A release hook that hangs from a drone's winch needs a cover for the electrics on the back of its metal spine, which is 86 mm wide, 72 mm high and 3 mm thick. The spine has a notch of 9 mm radius in each side, centred 3 mm below its middle, and a tongue 30 mm wide that runs 8 mm lower in the middle. Behind the spine sit a servo 19.5 mm deep, a cell of 18 by 22 by 14 mm and a receiver; seen from the back and measured from the spine's centre, a 12 mm push switch goes into the top 21 mm to the left, a charging socket with an 8 mm thread into the back 24 mm right and 16 mm down, and four 2.9 x 19 mm screws pass forward at 37 mm to each side, 30 mm up and down, into the front cover. It carries no payload but gets knocked on the ground and rained on, and 150 are made a year.

At 150 a year a mould wouldn't pay for itself, and the shape has deep bosses and holes from three sides. I have it sintered from PA12 powder, which is tough enough for knocks, and dyed black.

The shell is 22 mm deep with 2 mm walls, so 20 mm remain inside for the 19.5 mm servo. An upright bulge in the middle adds up to 7 mm of depth and runs 8 mm below the block.

Four 9 mm bosses reach to the spine and take the clamping force, so the thin back isn't bent. The screw heads sink 14 mm into them. That leaves 8 mm of plastic under each head, and after the 3 mm spine a 19 mm screw still has 8 mm for the front cover.

The switch gets a 12.2 mm hole and the socket 8.2 mm. Rounded notches in both sides give the hand a hold on the hook.

A bare rim would let the rain in, since the bulge's 31.2 mm opening leaves a 0.6 mm slit on each side of the spine's tongue. So the rim gets a bead of neutral-curing silicone when the hook is put together. It fills the slits too, and is cut to open the hook. Water that still gets in would collect on a closed floor in the bulge, so that floor has a 5 mm drain hole in the middle, 10 mm behind the spine.

That bead alone isn't enough, since the spine has openings toward the front cover, one of them for the servo's horn. I ask the front cover's designer for a bead on that rim too, except where the hook's jaw swings; on the other side of the tongue it has a 2.9 mm gap to fill. Splashes can still come up at the jaw, so I ask the designer of the hook's electrics for a splash-proof servo, and for a coat of lacquer on the receiver and the cell's board. The charging socket faces the rain, and needs a rubber plug whenever it isn't in use.

CAD program (build123d, mm):

```python
"""Hook rear."""

from build123d import *

def four(a, b):
    return [(a, b), (-a, b), (-a, -b), (a, -b)]


SIDES = (1, -1)
CLEAR = {2: 2.4, 3: 3.4, 4: 4.5, 5: 5.5, 6: 6.6, 8: 8.5}
HOOK_W = 86
HOOK_H = 72
HOOK_NOTCH = 9
HOOK_BULGE = 40
HOOK_CHIN = 8
HOOK_REAR = 22
HOOK_WALL = 2
HOOK_SCREWS = four(37, 30)
BUTTON_X = 21
CHARGE_AT = (24, -16)
Y = Vector(0, 1, 0)
Z = Vector(0, 0, 1)


def rod(d, start, way, length, mode=Mode.ADD):
    add(Solid.make_cylinder(d / 2, length, Plane(start, z_dir=way)), mode=mode)


def drill(d, mouths, way, depth):
    add([Solid.make_cylinder(d / 2, depth, Plane(mouth, z_dir=way)) for mouth in mouths], mode=Mode.SUBTRACT)


def at_z(spots, z):
    return [(x, y, z) for x, y in spots]


def hook_outline(inset=0):
    """The hook block seen from the back, with a notch for the hand in each side."""
    with BuildSketch() as block_face:
        RectangleRounded(HOOK_W - 2 * inset, HOOK_H - 2 * inset, 4 - inset)
        with Locations([(s * HOOK_W / 2, -3) for s in SIDES]):
            Circle(HOOK_NOTCH + inset, mode=Mode.SUBTRACT)
    return block_face.sketch


def hook_shell(depth):
    """One half of the case, open at z = 0, with the upright bulge of its middle."""
    def body(wall):
        with BuildPart() as solid:
            extrude(hook_outline(wall), depth - wall)
            with BuildSketch(Plane.XZ.offset(wall - HOOK_H / 2)):
                with Locations((0, depth + 7 - HOOK_BULGE / 2)):
                    Circle(HOOK_BULGE / 2 - wall)
                Rectangle(HOOK_W, HOOK_W, align=(Align.CENTER, Align.MAX), mode=Mode.SUBTRACT)
            extrude(amount=HOOK_H + HOOK_CHIN - 2 * wall)
        return solid.part

    outer, room = body(0), body(HOOK_WALL)
    with BuildPart() as part:
        add(outer)
        add(room, mode=Mode.SUBTRACT)
        for spot in at_z(HOOK_SCREWS, 0):
            rod(9, spot, Z, depth - 1)
    return part.part


shell = hook_shell(HOOK_REAR)  # its rim is sealed to the spine with silicone
with BuildPart() as part:
    add(shell)
    drill(CLEAR[3], at_z(HOOK_SCREWS, 0), Z, HOOK_REAR)
    drill(6.2, at_z(HOOK_SCREWS, HOOK_REAR), -Z, HOOK_REAR - 8)
    drill(12.2, [(-BUTTON_X, HOOK_H / 2, HOOK_REAR / 2 - 1)], -Y, HOOK_WALL)
    drill(8.2, at_z([CHARGE_AT], HOOK_REAR), -Z, HOOK_WALL)
    drill(5, [(0, -HOOK_H / 2 - HOOK_CHIN, 10)], Y, HOOK_WALL)  # drains the bulge

result = part.part
```
